The flight controller of a drone is a circuit board in a two-part case. This is the lower part. Datum: board centre, z = 0 on the foam pads under the case.

- Board: 42 x 56 x 1.6 mm, underside at z = 4.5 mm, with 2.4 mm holes at x = ±17.5, y = ±24.5 mm. Solder joints need 2 mm below it.
- The lid's rim lies at z = 6.1 mm, 46.6 x 60.6 mm outside with 5 mm corners. Its four bosses press on the board at the holes.
- Four 2.2 x 9.5 mm tapping screws go up into those bosses. Their heads are 4.2 mm across and 1.8 mm high, and must not stand out below z = 0.
- A USB plug comes in from +x at y = 14 mm, centred at z = 7.4 mm. Its body needs room 11.5 mm wide and 8.6 mm high.
- The board must be clamped firmly, as it senses motion.
- 1,000 a year.

The board has to be gripped, not merely enclosed. Four bosses rise to z = 4.5 mm, and the tray's rim stops at 5.8 mm, 0.3 mm short of the lid. The screws therefore clamp the board between the bosses before the rims can meet.

I mould it in ABS, which is light and stiff enough for a small case. Walls and floor are 1.6 mm, drafted 1 degree, with a 0.8 mm radius where they meet inside. That leaves 2.9 mm under the board for solder joints.

Each screw head sits in a recess 2.5 mm deep, about 0.7 mm short of the underside, with 2 mm of plastic between head and board. The bosses are 9.3 mm across at the top and 9.5 mm at the foot, so that a wall remains round the recess and they run into the outer wall in the case's corners. At 8.8 mm across the top they would stop just short of it there: from z = 3 mm up a slit would open between them, only 0.1 mm wide at the top, and a mould core can't have so thin an edge.

The USB plug's body is taller than its socket and reaches below the seam. A notch in the +x wall goes down to z = 3.1 mm for it and widens toward the rim, so that the mould's core can form it. Its sides lean 4 degrees, which adds 0.19 mm a side at the rim. At the 1 degree of the other walls, core and cavity would rub where they shut, wear and let flash through.

The model, in build123d:

```python
"""Controller tray. z = 0 under its floor.."""

import math
from build123d import *

BOARD_T = 1.6
DRAFT, SHUT_OFF = 1, 4                                                     # of walls; of edges along which the mould's halves shut
M2_CLEAR = 2.4
FC_BOARD, FC_HOLES = (42, 56), [(sx * 17.5, sy * 24.5) for sx in (1, -1) for sy in (1, -1)]
FC_CASE = (46.6, 60.6)
FC_CORNER = 4
FC_WALL = 1.6
FC_BOARD_Z = 4.5
FC_SEAM = FC_BOARD_Z + BOARD_T
FC_RIM = FC_SEAM - 0.3                                                     # the bosses clamp the board before the rims meet
USB, USB_OUT, USB_PLUG = (5.5, 7.5, 2.6), 0.75, (11.5, 8.6)                # USB micro-B; its mouth beyond the board's edge; room for the plug's body
FC_USB = (FC_BOARD[0] / 2 + USB_OUT, 14, 0)
HEAD_ROOM = 4.8
BOTTOM = (Align.CENTER, Align.CENTER, Align.MIN)


def slope(height, angle=DRAFT):
    return height * math.tan(math.radians(angle))


def outline(points, plane=Plane.XZ):
    """A closed straight-sided sketch."""
    with BuildSketch(plane) as sketch:
        with BuildLine():
            Polyline(*points, close=True)
        make_face()
    return sketch.sketch


def case_outline(z, inset=0.0):
    with BuildSketch(Plane.XY.offset(z)) as sketch:
        RectangleRounded(FC_CASE[0] - 2 * inset, FC_CASE[1] - 2 * inset, FC_CORNER + 1 - inset)
    return sketch.sketch


def usb_notch(mouth, floor, lean=DRAFT):
    """Section of the notch for the USB plug in one shell of the case, inside its wall."""
    w, flare = USB_PLUG[0] / 2, slope(abs(mouth - floor), lean)
    return outline([(-w - flare, mouth), (w + flare, mouth), (w, floor), (-w, floor)][::1 if floor > mouth else -1],
                   Plane((FC_BOARD[0] / 2, FC_USB[1], 0), x_dir=(0, 1, 0), z_dir=(1, 0, 0)))


with BuildPart() as tray:
    extrude(case_outline(FC_RIM), amount=-FC_RIM, taper=DRAFT)
    extrude(case_outline(FC_RIM, FC_WALL), amount=FC_WALL - FC_RIM, taper=DRAFT, mode=Mode.SUBTRACT)
    fillet(tray.edges().group_by(Axis.Z)[1], FC_WALL / 2)
    with Locations(*FC_HOLES):
        with Locations((0, 0, 1)):
            Cone(4.75, 4.65, FC_BOARD_Z - 1, align=BOTTOM)   # wide enough to leave no slit in the case's corner
        Cone(HEAD_ROOM / 2 + 0.1, HEAD_ROOM / 2, FC_BOARD_Z - 2, align=BOTTOM, mode=Mode.SUBTRACT)
        Hole(M2_CLEAR / 2)
    extrude(usb_notch(FC_RIM + 0.1, FC_SEAM + (USB[2] - USB_PLUG[1]) / 2, SHUT_OFF), amount=5, mode=Mode.SUBTRACT)

result = tray.part
```
